Both ends of a 30 mm toothed drive belt are held on top of a robot's beam, and one design should serve both ends, 300 a year. With z = 0 on the beam, y = 0 on the belt's back and x = 0 at the middle of the anchorage, the belt runs along x at z = 30 and a toothed jaw is screwed on in front by two M6 at x = ±15, z = 55; the beam has M8 threads at x = ±13, y = 55, one end also has 8 mm dowels at x = ±16, y = 73, and at the other an M8 screw at y = 8, z = 30 draws the anchorage outward to tension the belt. It takes 1.7 kN of belt pull, carries an M6 buffer at y = 28, z = 58 toward the carriage for 6 J, and must end before a ground bar at y = 82.4.

Belt pull and hold-down screws are 55 mm apart sideways, so the piece must resist turning as well as sliding. I mill it from 6061-T6 as a block of 50 x 40 x 66 mm on a foot 12 mm thick. The foot runs back to 82 mm, just short of the bar, to make room for the dowels behind the screws.

The M8 holes are slots 15 x 9 mm, which give 3 mm of travel each way for tensioning. The tension screw enters only 10 mm from the belt's pitch line, so it pulls nearly straight. It stays in place and backs up the friction under the foot. At the other end the two dowels do that, in 8.02 mm holes.

Buffer threads on both sides let the same piece face either way. Their height puts the buffer near the top of the block, above the belt.

The model, in build123d:

```python
"""Belt anchor. End block of the traverse: the belt's back lies on its face y = 0, and the inner M6 takes the buffer.
The right one stands on two dowels; a jack screw draws the left one along its slots and stays in it."""

import math
from build123d import *

X, Y, Z = Vector(1, 0, 0), Vector(0, 1, 0), Vector(0, 0, 1)
THREAD = {3: (0.5, 3.4, 5.5, 6.5), 4: (0.7, 4.5, 7, 8), 5: (0.8, 5.5, 8.5, 9.5), 6: (1, 6.6, 10, 11), 8: (1.25, 9, 13, 15), 10: (1.5, 11, 16, 18)}
GRIND = 0.5
DOWEL_SLIP = 8.02
BELT_BACK = {"Z": 1.6, "X": 1.1}
TOP_Z = (348.5, 363)
BEAM_H = 100
BEAM_Z = (TOP_Z[1], TOP_Z[1] + BEAM_H - GRIND)
BEAM_TOP = BEAM_Z[1]
Z_BELT_Y, Z_BELT_Z = -35, 492.5
ANCHOR_W, ANCHOR_H, ANCHOR_DEEP, ANCHOR_FOOT = 50, 66, 40, (82, 12)
ANCHOR_SLOTS = (13, 55)
ANCHOR_SCREWS = (15, 55)
ANCHOR_BUFFER = (28, 58)
ANCHOR_Y = Z_BELT_Y + BELT_BACK["Z"]
ANCHOR_DOWELS = [(-16, 73), (16, 73)]
JACK_AT = (ANCHOR_Y + 8, Z_BELT_Z)


def about(centre, size):
    return centre - size / 2, centre + size / 2


def mid(span):
    return (span[0] + span[1]) / 2


def size_of(span):
    return span[1] - span[0]


def corners(us, vs, r=0):
    return [(us[0], vs[0], r), (us[1], vs[0], r), (us[1], vs[1], r), (us[0], vs[1], r)]


def spot(axis, at, u, v):
    """The point at (u, v) across an axis: across X they are y and z, across Y x and z, across Z x and y."""
    return Vector(at, u, v) if axis.X else Vector(u, at, v) if axis.Y else Vector(u, v, at)


def facing(at, z, x=None):
    """The place whose z axis points along z."""
    return Plane(Vector(at), x_dir=x or (Y if abs(z.X) > 0.9 else X), z_dir=z).location


def rounded_wire(points, radii):
    edges, ends = [], []
    for before, p, after, r in zip(points[-1:] + points, points, points[1:] + points[:1], radii):
        a, b = (before - p).normalized(), (after - p).normalized()
        half = math.radians(a.get_angle(b)) / 2
        ends.append((p + a * (r / math.tan(half)), p + b * (r / math.tan(half))))
        if r:
            edges.append(Edge.make_three_point_arc(ends[-1][0], p + (a + b).normalized() * (r / math.sin(half) - r), ends[-1][1]))
    edges += [Edge.make_line(a[1], b[0]) for a, b in zip(ends, ends[1:] + ends[:1]) if (a[1] - b[0]).length > 1e-5]
    return Wire.combine(edges)[0]


def outline(axis, at, points):
    """A sketch across an axis, through points (u, v) or (u, v, corner radius)."""
    return Face(rounded_wire([spot(axis, at, *p[:2]) for p in points], [p[2] if len(p) > 2 else 0 for p in points]))


def prism(axis, span, *sketches, mode=Mode.ADD):
    extrude([outline(axis, span[0], points) for points in sketches], amount=size_of(span), dir=axis, mode=mode)


def cut(axis, span, *sketches):
    prism(axis, span, *sketches, mode=Mode.SUBTRACT)


def block(xs, ys, zs, mode=Mode.ADD):
    with Locations((mid(xs), mid(ys), mid(zs))):
        Box(size_of(xs), size_of(ys), size_of(zs), mode=mode)


def rounds(axis, span, d, spots=((0, 0),), mode=Mode.ADD):
    with Locations(*[facing(spot(axis, mid(span), u, v), axis) for u, v in spots]):
        Cylinder(d / 2, size_of(span), mode=mode)


def bores(axis, span, d, spots=((0, 0),)):
    rounds(axis, span, d, spots, Mode.SUBTRACT)


def slot(u, v, long, wide, upright=False):
    return corners(about(u, wide if upright else long), about(v, long if upright else wide), wide / 2)


def hole_tool(at, way, steps):
    section = outline(Y, 0, [(0, steps[0][1]), *steps] + ([(0, steps[-1][1])] if steps[-1][0] else []))
    return Solid.revolve(section, 360, Axis.Z).moved(facing(at, way))


def thread_steps(d, depth):
    """A tapped hole: the thread, the tap drill three pitches deeper, and the drill's point."""
    pitch = THREAD[d][0]
    core, floor = (d - pitch) / 2, depth + 3 * pitch
    return [(d / 2, 0), (d / 2, depth), (core, depth), (core, floor), (0, floor + core * 0.6)]


def tapped_holes(d, depth, way, points):
    add([hole_tool(p, way, thread_steps(d, depth)) for p in points], mode=Mode.SUBTRACT)


foot_deep, foot_h = ANCHOR_FOOT
with BuildPart() as anchor:
    block(about(0, ANCHOR_W), (0, ANCHOR_DEEP), (0, ANCHOR_H))
    block(about(0, ANCHOR_W), (0, foot_deep), (0, foot_h))
    cut(Z, (0, foot_h), *[slot(side * ANCHOR_SLOTS[0], ANCHOR_SLOTS[1], 15, THREAD[8][1]) for side in (-1, 1)])
    bores(Z, (0, foot_h), DOWEL_SLIP, ANCHOR_DOWELS)
    tapped_holes(6, 12.5, Y, [(side * ANCHOR_SCREWS[0], 0, ANCHOR_SCREWS[1]) for side in (-1, 1)])
    tapped_holes(8, 19, X, [(-ANCHOR_W / 2, JACK_AT[0] - ANCHOR_Y, JACK_AT[1] - BEAM_TOP)])
    for way in (X, -X):
        tapped_holes(6, 12, way, [Vector(0, *ANCHOR_BUFFER) - way * (ANCHOR_W / 2)])

result = anchor.part
```
